The door of a laser cabinet closes with a quarter-turn latch. Its tongue needs something fixed to catch behind, and the door needs a soft stop there.

Depths are from the cabinet's front, widths from the inner face of the right side wall:

- the door's folded edge ends 20 mm deep, about 44 mm from the wall;
- the tongue's front face turns at a depth of 26.3 mm; its tip reaches to 37.5 mm from the wall;
- a foam strip, 15 × 60 and 6 mm thick, is to be squeezed to 4 between door and stop;
- the latch's axis is 471 mm above the floor;
- the side wall is thin steel and can be welded;
- someone may tug the locked door with 100 N.

Make 300 a year.

Between the door's edge and the tongue there are 6.3 mm. The squeezed foam takes 4, so 2.28 mm sheet just fills the rest.

I cut an angle from DC01 by laser and bend it once. The front leaf is 80 mm high, centred on the latch, and reaches to 52.5 mm from the wall. The tongue therefore overlaps it by 15 mm, and the foam finds its 15 mm in front of the same strip. The other leaf runs 24 mm back along the wall and is welded there. The exposed corners are rounded to 4 mm.

A tug of 100 N at the free edge bends the front leaf with 100 × 47 = 4.7 N m. Over its full height that is 4700 / (80 × 2.28² / 6) = 68 MPa, which the steel takes without staying bent.

The part in CadQuery (millimetres):

```python
"""Door strike, where it stands in the cabinet: x from the outside of the left side wall, y back from the front, z up from the floor."""

import cadquery as cq

THIN = 1.52
SHEET = 2.28
CABINET_WIDE = 660
DOOR_X = (43, 617)
DOOR_DEEP = 20
DOOR_PAD_SHUT = 4
LATCH_AT = (575, 471)

STRIKE_Y = DOOR_DEEP + DOOR_PAD_SHUT
STRIKE_X, STRIKE_Z = (DOOR_X[1] - 11, CABINET_WIDE - THIN - SHEET - 3), (LATCH_AT[1] - 40, LATCH_AT[1] + 40)
BEND = 3  # inside radius
FLAP_LONG = 24
CORNER = 4

inside_y = STRIKE_Y + SHEET
bend_y = inside_y + BEND
flap_x = STRIKE_X[1] + BEND
end_y = bend_y + FLAP_LONG

# the bent section, extruded up the height of the strike
strike = (
    cq.Workplane("XY", origin=(0, 0, STRIKE_Z[0]))
    .moveTo(STRIKE_X[0], STRIKE_Y)
    .lineTo(STRIKE_X[1], STRIKE_Y)
    .tangentArcPoint((flap_x + SHEET, bend_y), relative=False)
    .lineTo(flap_x + SHEET, end_y)
    .lineTo(flap_x, end_y)
    .lineTo(flap_x, bend_y)
    .tangentArcPoint((STRIKE_X[1], inside_y), relative=False)
    .lineTo(STRIKE_X[0], inside_y)
    .close()
    .extrude(STRIKE_Z[1] - STRIKE_Z[0])
)

# rounded corners at the free ends of the plate and the flap
strike = strike.faces("<X").edges("|Y").fillet(CORNER)
strike = strike.faces(">Y").edges("|X").fillet(CORNER)

result = strike
```
